The main white shell of a delivery robot is lowered over the finished inside. Datum: floor level on the axis; front −y, angles from the front.

- Foot: light ring, top z = 237, radius 240, with 4.2 mm pegs, 7 high, at (±232, 14).
- Leave the scanner's slot free, z = 257 to 297, ahead of y = 5. Another part closes the body below it ahead of y = −8.
- A rear cover takes over below z = 614, behind y = 20 at the foot and y = 24 at the top. Its top edge falls 0.6 degrees rearward.
- Inside: visor, radius 205, visible in front above z = 730; turning door, radius 198, z = 614 to 880, visible at the rear.
- Cap's edge: z = 878 at the axis, falling 13 degrees rearward.
- M4 nuts at ±94 degrees, z = 500 and 595, for countersunk screws.
- Strips at ±96 degrees hide them. Their 3.2 mm pegs sit 9 mm ahead of the strip's middle at z = 420, 548, 660 and 750, and 9 mm behind at the upper two.
- 2,000 a year.

No seam should cross the front, so the shell is a single ABS moulding. It narrows from radius 240 at the foot to 214 at z = 480 and 210 near the top. That taper lets it leave the tool along its axis and drop over the finished robot. Only the scanner's slot needs a slide. The slot opens forward by 0.6 degrees for it, so its upper edge lies at z = 295 at the ends, 2 mm low, and reaches 297 only in front; the scanner's head ends at z = 292. That edge must be raised by 2 mm, to start at z = 297.

The wall is 4.2 mm thick. A 9.4 mm countersink over a 4.5 mm hole is 2.45 mm deep and leaves 1.75 mm under the screw; a 3 mm wall would leave 0.55 mm.

Below the slot the shell stands on two legs, because the front there belongs to another part. A hollow boss in each leg, with a 4.5 mm bore, drops over a peg. Toward the rear cover it leaves a 0.3 mm hairline.

Inside, the wall is cut back to 2.5 mm from the door's path. The four screw holes and twelve 3 mm strip holes are drilled afterwards, which saves further slides.

The part in CadQuery (millimetres):

```python
"""Barrel."""

import math
import cadquery as cq


def tan(degrees):
    return math.tan(math.radians(degrees))


def around(radius, bearing):
    """(x, y) at a bearing from the front."""
    return radius * math.sin(math.radians(bearing)), -radius * math.cos(math.radians(bearing))


def both_sides(half):
    """A whole outline from its half at +x."""
    return [*half, *[(-x, y) for x, y in reversed(half)]]


WALL = 3
DRAFT = 0.6  # degrees
SEAM = 0.8
HAIRLINE = 0.3  # between barrel, rear cover and shoulder cover
SKIRT_TOP = (244.5, 210)
SKIRT_BELLY = (250, 150)
RING_H = 27
BARREL_WALL = 4.2
BARREL_FOOT, BARREL_WAIST, BARREL_TOP = (240, SKIRT_TOP[1] + RING_H), (214, 480), (210, 910)
SLOT_Z0, SLOT_Z1, SLOT_END_Y, SLOT_R, SLOT_EDGE_R = 257, 297, 5, 13, 2.5
TOE_Y = SLOT_END_Y - SLOT_R  # the barrel stands on two legs, whose toes meet the shoulder cover's rim in a seam
COVER_Y = 20  # the rear cover's upright seams start here; its level seams run on from the door's foot
STRIP_BEARING = 96
TOP_SLOPE = 13  # the cap falls toward the rear
SEAM_Z = 878  # where the cap's lower edge crosses the axis
NECKLINE = [(-250, 688), (-180, 755), (-149, 856)]  # the white edge round the visor
NECKLINE_R, NECKLINE_EDGE_R, PEAK_Y, PEAK_R, CORNER_R = 80, 2, -110, 45, 32
BEVEL = [(148, 844), (152.5, 700), (184, 460), (235, 320)]  # the white bevel round door and service panel
DOOR_R = 198
DOOR_Z0 = 614
DOOR_GAP = 2.5
VISOR_OUTLINE = [(-230, 712), (-201, 712), (-170, 746), (-138, 848), (-72, 886)]  # its margin lies behind the barrel
BARREL_PEGS = both_sides([(232, 14)])
SEAM_PLATE_Z, SEAM_PLATE_H, SEAM_SPAN, SEAM_SINK = 595, 24, 5, 9.4  # plates and brackets lap each shell by 5 degrees; ISO 10642 M4, sunk by 0.2
STRIP_PEG_Z = (420, 548, 660, 750)
STRIP_PEG_X = 9
STRIP_HOLE = 3
BOSS_D = 8.4
CLEAR_D = 4.5
CLEAR = {2.5: 2.9, 3: 3.4, 4: 4.5, 5: 5.5, 6: 6.6}  # ISO 273 medium
SHELF_SCREW_Z = 500
SIDES = (1, -1)  # left, right
FRONT = (0, -1, 0)
ABOVE = (0, 0, 1)


def facing(point, way, x=(1, 0, 0)):
    """A place whose z axis points that way."""
    return cq.Location(cq.Plane(origin=point, xDir=x, normal=way))


def across(sketch, reach):
    """A side view, extruded so far to the left and right."""
    return cq.Workplane("YZ", origin=(-reach, 0, 0)).placeSketch(sketch).extrude(2 * reach)


def seam_z(y):
    return SEAM_Z - y * tan(TOP_SLOPE)


def door_r(z):
    """Door and service panel lie on one drafted cone."""
    return DOOR_R - (z - DOOR_Z0) * tan(DRAFT)


def door_cone(offset, z0, z1):
    return (
        cq.Workplane("XZ")
        .moveTo(0, z0)
        .lineTo(door_r(z0) + offset, z0)
        .lineTo(door_r(z1) + offset, z1)
        .lineTo(0, z1)
        .close()
        .revolve(360, (0, 0, 0), (0, 1, 0))
    )


def barrel_section(inset):
    foot, waist, top = [(r - inset, z) for r, z in (BARREL_FOOT, BARREL_WAIST, BARREL_TOP)]
    return (
        cq.Workplane("XZ")
        .moveTo(*top)
        .lineTo(*waist)
        .tangentArcPoint(foot, relative=False)
        .lineTo(0, foot[1])
        .lineTo(0, top[1])
        .close()
    )


def barrel_body(inset):
    return barrel_section(inset).revolve(360, (0, 0, 0), (0, 1, 0))


def radius_at(inset, z):
    """How far the barrel's section reaches out at this height."""
    section = cq.Face.makeFromWires(barrel_section(inset).val())
    line = cq.Edge.makeLine(cq.Vector(0, 0, z), cq.Vector(2 * SKIRT_BELLY[0], 0, z))
    return max(v.X for v in section.intersect(line).Vertices())


def barrel_side_view(inset):
    """The barrel's edge seen from the side. With an inset: the room under its rear rim and bevel, open at the front."""
    corner, knee, flare, end = [(y - inset, z) for y, z in BEVEL]
    corner = (corner[0], seam_z(corner[0]) - SEAM - inset)
    front, rim_y = NECKLINE[0][0], VISOR_OUTLINE[-1][0] + 8
    if inset:
        edge = [(front, BARREL_TOP[1] + 10), (rim_y - 2, BARREL_TOP[1] + 10), (rim_y, seam_z(rim_y) - SEAM - inset)]
    else:
        edge = [*NECKLINE, (PEAK_Y, seam_z(PEAK_Y) - SEAM)]
    outline = (
        cq.Workplane("XY")
        .moveTo(*corner)
        .lineTo(*knee)
        .tangentArcPoint(flare, relative=False)
        .tangentArcPoint(end, relative=False)
    )
    for point in [(-front, end[1] - 20), (-front, 0), (front, 0), *edge]:
        outline = outline.lineTo(*point)
    view = cq.Sketch().face(outline.close().val())
    rounds = [(corner, CORNER_R - inset)] + ([] if inset else list(zip(edge[1:], (NECKLINE_R, NECKLINE_R, PEAK_R))))
    for point, radius in rounds:
        view = view.reset().vertices(cq.selectors.NearestToPointSelector((*point, 0))).fillet(radius)
    return view.reset()


def lidar_slot(reach=300):
    low, high, flare = SLOT_Z0, SLOT_Z1 - 2, reach * tan(DRAFT)
    points = [(-reach, low - flare), (SLOT_END_Y, low), (SLOT_END_Y, high), (-reach, high + flare)]
    side = cq.Sketch().polygon([*points, points[0]]).vertices(">X").fillet(SLOT_R).reset()
    return across(side, SKIRT_BELLY[0])


def barrel_skin():
    def slot_edge(e):
        return e.geomType() != "LINE" and SLOT_Z0 - 5 <= e.Center().z <= SLOT_Z1 + 5

    def front_edge(e):
        c = e.Center()
        return (
            e.geomType() != "LINE"
            and NECKLINE[0][1] <= c.z <= BARREL_TOP[1]
            and NECKLINE[0][0] <= c.y <= PEAK_Y + 20
        )

    skin = barrel_body(0).intersect(across(barrel_side_view(0), SKIRT_BELLY[0])).cut(lidar_slot())
    skin = skin.edges().filter(slot_edge).fillet(SLOT_EDGE_R)
    return skin.edges().filter(front_edge).fillet(NECKLINE_EDGE_R)


def barrel_room(gap=DOOR_GAP):
    return (
        barrel_body(BARREL_WALL)
        .intersect(across(barrel_side_view(BARREL_WALL), SKIRT_BELLY[0]))
        .union(door_cone(gap, SLOT_Z1, BARREL_TOP[1]))
    )


def barrel_bosses():
    feet = cq.Workplane("XY", origin=(0, 0, BARREL_FOOT[1])).pushPoints(BARREL_PEGS)
    core = cq.Solid.makeCone(CLEAR_D / 2, CLEAR_D / 2 - 40 * tan(DRAFT), 40)
    boss = cq.Solid.makeCone(BOSS_D / 2, BOSS_D / 2 + 80 * tan(DRAFT), 80)
    # their tips follow the leaning wall
    cores = barrel_body(WALL).intersect(feet.eachpoint(lambda loc: core.moved(loc)))
    # they drop over the light ring's pegs
    bosses = barrel_body(BARREL_WALL / 2).intersect(feet.eachpoint(lambda loc: boss.moved(loc)))
    return bosses.cut(cores)


def cover_y(z):
    """The rear cover's upright edge, which leans by the barrel's draft"""
    return COVER_Y + (z - BARREL_FOOT[1]) * tan(DRAFT)


def cover_zone(grow, reach=300):
    """The rear cover's share of the shell, grown by so much."""
    top = DOOR_Z0 + grow
    side = [(cover_y(0) - grow, 0), (reach, 0), (reach, top - (reach - cover_y(top)) * tan(DRAFT)), (cover_y(top) - grow, top)]
    return across(cq.Sketch().polygon([*side, side[0]]), reach)


def seam_bearing(z):
    """The bearing at which a plate across the left seam touches the shells."""
    r = radius_at(BARREL_WALL, z + SEAM_PLATE_H / 2)
    return 90 + math.degrees(math.asin((cover_y(z) - HAIRLINE / 2) / r))


def seam_fixings():
    """Places on the barrel that look outward, at the brackets and then at the plates."""
    places = []
    for z in (SHELF_SCREW_Z, SEAM_PLATE_Z):
        radius = radius_at(0, z)
        for side in SIDES:
            x, y = around(1, side * (seam_bearing(z) - SEAM_SPAN / 2))
            places.append(facing((radius * x, radius * y, z), (x, y, 0), ABOVE))
    return places


BARREL_SCREWS = seam_fixings()
STRIPS = [cq.Location((0, 0, 0), (0, 0, 1), side * STRIP_BEARING) for side in SIDES]
STRIP_PEGS = [facing((side * STRIP_PEG_X, -radius_at(0, z), z), FRONT) for z in STRIP_PEG_Z for side in SIDES]  # in the strip's frame


def strip_holes():
    """The places of the strips' pegs that lie in the barrel."""
    holes = []
    for place in [strip * peg for strip in STRIPS for peg in STRIP_PEGS]:
        _, y, z = place.toTuple()[0]
        if z >= DOOR_Z0 or y <= cover_y(z):
            holes.append(place)
    return holes


def seam_holes(part, screws, pegs):
    """The drilled holes under the side strips"""
    depth, r, sink_r = 2 * BARREL_WALL, CLEAR[4] / 2, SEAM_SINK / 2
    screw_hole = (
        cq.Workplane("XZ")
        .moveTo(0, -depth)
        .lineTo(r, -depth)
        .lineTo(r, r - sink_r)
        .lineTo(sink_r, 0)
        .lineTo(sink_r, depth)
        .lineTo(0, depth)
        .close()
        .revolve(360, (0, 0, 0), (0, 1, 0))
        .val()
    )
    peg_hole = cq.Workplane("XY").circle(STRIP_HOLE / 2).extrude(-depth).val()
    for place in screws:
        part = part.cut(cq.Workplane(obj=screw_hole.moved(place)))
    for place in pegs:
        part = part.cut(cq.Workplane(obj=peg_hole.moved(place)))
    return part


def barrel_moulding():
    shoulder_share = (  # the shoulder cover's share
        cq.Workplane("XY")
        .box(2 * SKIRT_BELLY[0], SKIRT_BELLY[0], SLOT_Z0, centered=(True, False, False))
        .translate((0, TOE_Y - SKIRT_BELLY[0], SLOT_R))
    )
    return (
        barrel_skin()
        .cut(barrel_room())
        .union(barrel_bosses())
        .cut(cover_zone(HAIRLINE))
        .cut(shoulder_share)
    )


result = seam_holes(barrel_moulding(), BARREL_SCREWS, strip_holes())
```
